Please design the moving contact of a potentiometer that turns endlessly both ways, in vacuum and down to 1 K. It joins two ring tracks electrically: one from 5.5 to 7.4 mm radius, the other from 7.9 to 10 mm. It is bonded to a ceramic block, 2 mm along x and 3.5 mm along y, centred at x -3.1, y 7.25 mm from the axis. The block's face lies 0.85 mm above the tracks and turns with the platter. Each contact should press with 0.05 to 0.3 N: less loses contact, more wears the carbon. Nothing magnetic is allowed. 300 a year, with no dedicated tool.

Contact force over a 0.85 mm gap calls for a long, thin spring. Hard beryllium copper strip, 0.1 mm thick, is laser cut, bent and gilded.

A 2 x 3.3 mm foot sits on the block. From it run two fingers, each 0.8 mm wide and 4.2 mm long, which slope down by 10 degrees as fitted. Bent 5 degrees further when free, each is pushed back 0.38 mm at the contact, which lies L = 4.35 mm from the foot. At E b t³ / 4L³ = 0.32 N/mm that gives 0.12 N, well inside the range.

The fingers touch at radii of about 6.4 and 8.8 mm, with at least 0.5 mm of track on either side. A 0.5 mm bend makes the contact, and the last 0.6 mm turns up by 20 degrees, so the finger slides in both directions without digging in.

The model, in build123d:

```python
"""Wiper. A foot and two fingers, one for each track; the origin is the middle of the foot's bonded face."""

from math import cos, radians, sin
from build123d import *

PLATTER_GAP = 1.4
FILM_T = 0.05
INSULATOR_T = 0.5
WIPER_T, WIPER_W, FINGER_W = 0.1, 3.3, 0.8
FOOT_L, TIP_L, WIPER_R = 2, 0.6, 0.5
WIPER_ANGLE = 10
WIPER_DROP = PLATTER_GAP - FILM_T - INSULATOR_T - WIPER_T
FINGER_L = (WIPER_DROP - (2 * WIPER_R + WIPER_T) * (1 - cos(radians(WIPER_ANGLE)))) / sin(radians(WIPER_ANGLE))

with BuildPart() as wiper:
    with BuildSketch(Plane.XZ):
        with BuildLine():
            foot = Line((-FOOT_L / 2, 0), (FOOT_L / 2, 0))
            root = JernArc(foot @ 1, foot % 1, WIPER_R + WIPER_T, -WIPER_ANGLE)
            finger = PolarLine(root @ 1, FINGER_L, -WIPER_ANGLE)
            contact = JernArc(finger @ 1, finger % 1, WIPER_R, 3 * WIPER_ANGLE)
            PolarLine(contact @ 1, TIP_L, 2 * WIPER_ANGLE)
            offset(amount=WIPER_T, side=Side.RIGHT)
        make_face()
    extrude(amount=WIPER_W / 2, both=True)
    with Locations((FOOT_L / 2, 0)):
        Box(2 * FINGER_L, WIPER_W - 2 * FINGER_W, 2 * PLATTER_GAP, align=(Align.MIN, Align.CENTER, Align.CENTER), mode=Mode.SUBTRACT)

result = wiper.part
```
